- Function: keep the top of a hammer centred in its steel box while letting it move up and down on rubber dampers.
- Datum: the hammer's axis, x forward.
- Box: inside from x = -223 to 143 and y = ±143, with front corners of 36 mm radius.
- Hammer: a flat top with a round spigot, 130 mm across and 25 mm high. Four M30 nuts, 46 mm across flats on 56 mm washers, stand at x and y = ±76 and reach higher than the spigot.
- Two flat rubber dampers, each 25 mm thick, lie on top, one on the other. They have holes of 60 mm round the nuts.
- Load: about 18 kN sideways when the tool pries, with constant vibration.
- It gets warm, oily and dusty, and nobody greases it. It should be cheap to replace.
- One per hammer, 40 a year.

Steel on steel would hammer itself loose here, and rubber would let the top wander. Acetal slides dry on the box's wall, resists oil, and can be cut as a flat plate, which keeps it cheap to replace.

It is 25 mm thick, as high as the spigot, so the damper above lies on one level. The prying load of 18 kN on the 130 mm spigot is about 6 MPa, little for acetal.

Outside it is 362 x 282 mm and follows the box's corners with 2 mm all round. Acetal grows about ten times as much as steel: 50 degrees adds some 2 mm over the long side, which this gap takes up. The spigot's hole is 130.5 mm, close enough to centre.

Four holes of 60 mm clear the nuts and washers. They leave 12 mm of material to the centre hole.

The part in build123d (millimetres):

```python
"""Top guide."""

from math import asin, atan2, cos, dist, sin
from build123d import *

BOX_HALF = 155
BOX_T = 12
BOX_R = 36
BOX_REAR = -235
PAD_T = 25
PAD_PLAY = 0.5
PAD_ROOM = 2
TOP_SPIGOT = 130
TIE_AT = 76
TIE_NUT_AF = 46
CUT = Mode.SUBTRACT


def tangent(a, b):
    """Where the line from circle a to circle b leaves the one and meets the other."""
    heading = atan2(b[1] - a[1], b[0] - a[0]) - asin((a[2] - b[2]) / dist(a[:2], b[:2]))
    return [Vector(x - r * sin(heading), y + r * cos(heading)) for x, y, r in (a, b)]


def chain(circles, closed=False):
    """The lines and arcs of a belt laid round the circles."""
    lines = [tangent(a, b) for a, b in zip(circles, [*circles[1:], *circles[:closed]])]
    edges = []
    for k, (start, end) in enumerate(lines):
        if circles[k][2] and (k or closed):
            before = lines[k - 1]
            edges.append(Edge.make_tangent_arc(before[1], before[1] - before[0], start))
        edges.append(Edge.make_line(start, end))
    return edges


def belt(*circles):
    return Face(Wire(chain(circles, True)))


def plate(outline, thickness, *holes):
    """A flat plate; each of holes is (place, diameter)."""
    with BuildPart() as part:
        with BuildSketch():
            add(outline)
            for at, d in holes:
                with Locations(at):
                    Circle(d / 2, mode=CUT)
        extrude(amount=thickness)
    return part.part


BOX_INSIDE = BOX_HALF - BOX_T


def box_room(rear, play=0):
    """The inside of the box in plan, from a rear wall at x = rear."""
    side, front = BOX_INSIDE - play, BOX_INSIDE - BOX_R
    return belt((rear + play + 8, side - 8, 8), (front, front, BOX_R - play), (front, -front, BOX_R - play), (rear + play + 8, 8 - side, 8))


TIES = GridLocations(2 * TIE_AT, 2 * TIE_AT, 2, 2).local_locations
NUT_ROOM = [(at, TIE_NUT_AF + 14) for at in TIES]

result = plate(box_room(BOX_REAR + BOX_T, PAD_ROOM), PAD_T, ((0, 0), TOP_SPIGOT + PAD_PLAY), *NUT_ROOM)
```
